Leads run through the middle of a robot's wrist joint, inside a motor shaft that spins at up to 3,750 rpm. A tube fixed to the slow output hub must keep them off the shaft, and turn a ring magnet at the joint's rear, by which the output angle is read.

Datum: the hub's rear face; distances run rearward.

- Hub: 7.97 mm bore, open forward for 17 mm. The tube is held by it alone, and must come out rearward for repair.
- Motor shaft: 9 mm bore, from 6 to 36.4 mm.
- Magnet: 12 mm outside, 8.05 mm bore, 2 mm long; its front face at 37.8 mm, true to the axis.
- Leads: in a nylon sleeve of 7 mm outside diameter.
- The tube must not disturb the magnet's field.
- 300 a year, indoors.

Between the 7 mm sleeve and the 9 mm shaft there is 1 mm a side for wall and air together. I use drawn stainless tube: 304 barely affects the magnet's field, and the wall can be thin without being soft. The 7 mm bore stays as drawn.

The body is 8.4 mm outside. That leaves a 0.7 mm wall and 0.3 mm of air to the spinning shaft, so no bush is needed.

Both ends are reduced to 8 mm. The front seat is 6 mm long and 0.03 mm larger than the hub's bore, for a press fit; its tip tapers to 7.7 mm to start straight. The shoulder behind it stops on the hub and sets the magnet's position. The rear seat is 2 mm long, and the magnet is bonded there against its own shoulder.

The tube is sawn to 45.8 mm, then both seats and the body are ground in one plunge. That keeps magnet and hub seat on one axis.

The model, in build123d:

```python
"""Small wire tube. The hub's rear face lies at z = -15, and rearward is -z."""

from types import SimpleNamespace
from build123d import *

WIRE_WAY = 7
GEAR_Z = -11
REAR = 12
FRONT_BEARING = (17, 23, 4)
WAVE_H = 0.7
WEB_RELIEF = 0.5
WEB_LIP = (20, 1)
WEB_T = WEB_RELIEF + WEB_LIP[1] + WAVE_H + FRONT_BEARING[2]
PILOT_Z = -15
TUBE_D, TUBE_BODY, TUBE_SEAT, OUTPUT_MAGNET = 8, 8.4, 6, (12, 2)  # the wire tube has a shoulder at each end, and stands free of the rotor shaft


def joint_sizes(**sizes):
    j = SimpleNamespace(**sizes)
    j.face = GEAR_Z - j.gear_flange[1]  # the flexspline's boss lies here
    j.spline = j.face - j.gear.reach  # the circular spline's front
    j.web = j.spline - j.gear.width
    j.plate = REAR - j.length
    j.stack_top = (j.web - WEB_T + j.plate + j.stack) / 2
    j.stack_end = j.stack_top - j.stack
    j.rear = j.plate - 0.5  # the rear bearing's seat ends here
    j.board = j.plate - 4.7  # its connectors have 0.8 under the cover
    j.radial = j.plate - 6.5  # height of the radial screws
    j.tail = j.board - 2.1  # where the wire tube ends
    return j


CSD_14 = SimpleNamespace(od=50, width=4.5, pcd=44, screws=6, reach=6.5, cup=35.5, room=38, boss=(23, 1.4), boss_pcd=17, boss_holes=9, cam_bore=11, cam_width=4, cam_pcd=17)
SMALL = joint_sizes(name="Small", od=53, bore=46, length=60, journal=20, race=36, flange=32, link_pcd=26.5, link_m=2.5, skirt=41, gear=CSD_14, gear_flange=(24, 3), boss_screw=(3, 4),
                    stator=40, stack=8, winding=3.6, stator_bore=25.5, rotor=17, cover_angles=(90, 270))


def turned(*profile):
    """A body of revolution about z, from (diameter, z) corners."""
    with BuildPart() as body:
        with BuildSketch(Plane.XZ):
            Polygon(*[(d / 2, z) for d, z in profile], align=None)
        revolve(axis=Axis.Z)
    return body.part


def tube_outside(j):
    tip, shoulder = PILOT_Z + TUBE_SEAT, j.tail + OUTPUT_MAGNET[1]
    return [(TUBE_D, j.tail), (TUBE_D, shoulder), (TUBE_BODY, shoulder), (TUBE_BODY, PILOT_Z), (TUBE_D, PILOT_Z), (TUBE_D, tip - 0.6), (TUBE_D - 0.3, tip)]


j = SMALL

result = turned((WIRE_WAY, j.tail), *tube_outside(j), (WIRE_WAY, PILOT_Z + TUBE_SEAT))
```
